- Job: seal the joint between a hot cleaning tank and the housing that carries it, centre the tank, and keep its 40 kHz vibration out of the housing.
- Datum: the flat underside of the tank's flange.
- Below it, by 1 to 2 mm, comes the housing's top edge: 0.8 mm sheet, 312 x 162 mm outside, outer corner radius 1.8.
- The flange turns down into a skirt. Its inside measures 322.5 x 172.5 mm at the datum, with corner radius 5.25, and widens downward, 30° from vertical. The bend between flange and skirt has an inside radius of 2 mm.
- The flange is flat outward from 308 x 158 mm.
- Load: about 100 N, spread round the edge.
- Water, detergent and steam, up to 80 °C.
- 3,000 a year.

Hot water and detergent point to EPDM. An extruded strip would be cheaper to tool, but it cannot turn a 1.8 mm corner cleanly and leaves a joint to leak. So this is an endless ring, compression moulded.

The section is a channel that sits 3 mm down over the sheet edge, with lips 1.2 mm thick on both sides. Its inner lip ends at 308 x 158 mm, just where the flange becomes flat. Between steel and steel lie 1.5 mm of rubber. At 100 N over some 940 x 0.8 mm of sheet edge the pressure is only 0.13 MPa, so the ring is hardly squeezed; sealant on both faces makes the joint tight. The rubber is primed first, as sealant hardly sticks to bare EPDM.

A brim reaches outward from the channel to 323.8 x 173.8 mm. Its edge leans 30° like the skirt and leaves 0.2 mm of play, so the tank finds its own centre as it is lowered.

The part in FreeCAD (millimetres):

```python
"""Rim seal. A channel that sits on the housing's top edge; its brim centres the tank by the skirt."""

from math import cos, radians, tan
import FreeCAD as App
import Part
from FreeCAD import Vector

TANK_T = 1
RIM_L, RIM_W, RIM_R, RIM_DROP, RIM_FLARE, RIM_EDGE_R = 330, 180, 9, 5.5, 30, 3
SEAL_TOP, SEAL_LIP, SEAL_H, SEAL_PLAY = 1.5, 1.2, 4.5, 0.2
CASE_L = 312
CASE_W = 162
CASE_T = 0.8
BEND_R = 1
CORNER_R = BEND_R + CASE_T


def rounded_rectangle(length, width, radius, z):
    x, y = length / 2 - radius, width / 2 - radius
    arcs = [
        Part.makeCircle(radius, Vector(cx, cy, z), Vector(0, 0, 1), start, start + 90)
        for cx, cy, start in ((x, y, 0), (-x, y, 90), (-x, -y, 180), (x, -y, 270))
    ]
    edges = []
    for arc, following in zip(arcs, arcs[1:] + arcs[:1]):
        edges.append(arc)
        edges.append(Part.makeLine(arc.valueAt(arc.LastParameter), following.valueAt(following.FirstParameter)))
    return Part.Wire(edges)


def rounded_block(length, width, radius, top):
    """Block from top below z = 0 down to the seal's lower edge."""
    return Part.Face(rounded_rectangle(length, width, radius, -top)).extrude(Vector(0, 0, top - SEAL_H))


inset = TANK_T / cos(radians(RIM_FLARE)) + (RIM_DROP - TANK_T - SEAL_TOP) * tan(radians(RIM_FLARE)) + SEAL_PLAY
top_inset = inset + SEAL_TOP * tan(radians(RIM_FLARE))
brim = Part.makeLoft(
    [
        rounded_rectangle(RIM_L - 2 * inset, RIM_W - 2 * inset, RIM_R - inset, -SEAL_TOP),
        rounded_rectangle(RIM_L - 2 * top_inset, RIM_W - 2 * top_inset, RIM_R - top_inset, 0),
    ],
    True,
    True,
)
brim = brim.makeFillet(RIM_EDGE_R - TANK_T, [e for e in brim.Edges if abs(e.CenterOfMass.z) < 1e-4])

channel = rounded_block(CASE_L + 2 * SEAL_LIP, CASE_W + 2 * SEAL_LIP, CORNER_R + SEAL_LIP, 0)
opening = rounded_block(CASE_L - 2 * (CASE_T + SEAL_LIP), CASE_W - 2 * (CASE_T + SEAL_LIP), BEND_R, 0)
groove = rounded_block(CASE_L, CASE_W, CORNER_R, SEAL_TOP).cut(
    rounded_block(CASE_L - 2 * CASE_T, CASE_W - 2 * CASE_T, BEND_R, SEAL_TOP)
)

result = brim.fuse(channel).removeSplitter().cut(opening).cut(groove).removeSplitter()
Part.show(result)
```
